Two rocking links meet end to end inside the splined hole of a hydraulic motor's rotor, and a loose piece between them has to fill the gap but for about half a millimetre at each link. The hole is 40 mm across its tooth crests; the links end in flat noses, 16 mm in diameter with a 5 mm centre hole, which stand 9.2 mm apart and lean by 1.6 and 3.5 degrees in a direction that goes round up to 2,000 times a minute. Only light end forces arise, everything runs in oil of up to 80 °C, and 3,000 motors a year need one piece each.

A plain ring is enough, because the rotor's own tooth crests can centre it. At 39.8 mm outside it slides into the 40 mm hole with 0.2 mm of play. It is 8 mm long, which leaves 0.6 mm at the middle of each nose. The rim of a nose that leans by 3.5 degrees comes 8 x sin 3.5° = 0.5 mm closer, and still clears.

The 10 mm bore is wider than the noses' centre holes and narrower than the noses. They overlap the ring's ends by 3 mm all round and cannot enter; as they lean, they touch with their rims alone.

The leaning noses rub round and round on the ends, so the ring must be hard, though it carries little. C45 hardens right through at this size to about 52 HRC and costs less than a carburised steel. The ring is turned from bar, parted off, hardened, and ground outside and on both ends. One outer edge has a 0.5 mm chamfer.

CAD program (build123d, mm):

```python
"""Stop ring."""

from build123d import *

EDGE = 0.5
SPLINE_BORE = 40
STOP_D, STOP_L, STOP_BORE = SPLINE_BORE - 0.2, 8, 10


def turned(*points, mode=Mode.ADD):
    """Revolves a half section of (radius, z) points; a third number is the radius of a fillet that leads to its point."""
    with BuildSketch(Plane.XZ) as half:
        with BuildLine():
            for a, b in zip(points, points[1:] + points[:1]):
                if b[2:]:
                    RadiusArc(a[:2], b[:2], b[2])
                else:
                    Line(a[:2], b)
        make_face()
    revolve(half.sketch.faces(), Axis.Z, mode=mode)


def ring(bore, d, z0, z1, mode=Mode.ADD):
    turned((bore / 2, z0), (d / 2, z0), (d / 2, z1), (bore / 2, z1), mode=mode)


def rims(part, *places):
    """The round edges at these (diameter, z)."""
    return [e for e in part.edges().filter_by(GeomType.CIRCLE) for d, z in places if abs(2 * e.radius - d) + abs(e.arc_center.Z - z) < 0.01]


with BuildPart() as stop:
    ring(STOP_BORE, STOP_D, 0, STOP_L)
    chamfer(rims(stop, (STOP_D, STOP_L)), EDGE)

result = stop.part
```
